Sand gets into the inner wheel bearings of our pool cleaner. We want something that keeps it out and also spaces the bearing from the axle's block.

The axle is fixed and 6 mm thick. Measure outward from the end of the block's post, which is 10 mm across. The bearing's face lies at 1.6 mm. Its inner ring stands still and is 10 mm across; its outer ring is 19 mm and turns with a hub 23.6 mm across, whose face is also at 1.6 mm. From there the wheel and its bearings can slide 0.3 mm outward. Nothing may rub on the turning parts.

A sideways knock on the wheel can press up to 40 N through the inner ring. The bearing runs in chlorinated water without grease. There are two on each cleaner, so 120,000 a year.

A stepped washer spaces the bearing, but keeps out only sand coarser than 0.8 mm. Its 10 mm boss is 1.6 mm thick and fills the space between post and inner ring, so it touches only parts that stand still. At 40 N the boss carries 0.8 MPa.

Round it a flange, 24 mm across and 1.1 mm thick, covers the bearing and the end of the hub. It stops 0.5 mm short of their faces, or up to 0.8 mm when the wheel has slid outward. The wheel turns without rubbing, but sand finer than the gap can still get in: at 0.8 mm that is all fine and medium sand and some of the coarse. No washer that stays clear of the turning parts can shut it out, so the bearing must be one that stands such sand, and has to be changed when it runs rough.

The bore is 6.2 mm, so the washer slides on by hand.

Acetal suits it: it keeps its size in water and does no harm if it touches the hub. It is moulded flat, with the whole shape in one mould half.

The part in CadQuery (millimetres):

```python
"""Bearing shield."""

import cadquery as cq

HUB_D = 24
SHAFT_D = 6
INNER_RING_D = 10
SHIELD_T = 1.6

shield = (
    cq.Workplane("XY")
    .circle(HUB_D / 2)
    .extrude(1.1)
    .union(cq.Workplane("XY").circle(INNER_RING_D / 2).extrude(SHIELD_T))
    .cut(cq.Workplane("XY").circle(SHAFT_D / 2 + 0.1).extrude(SHIELD_T))
)

result = shield
```
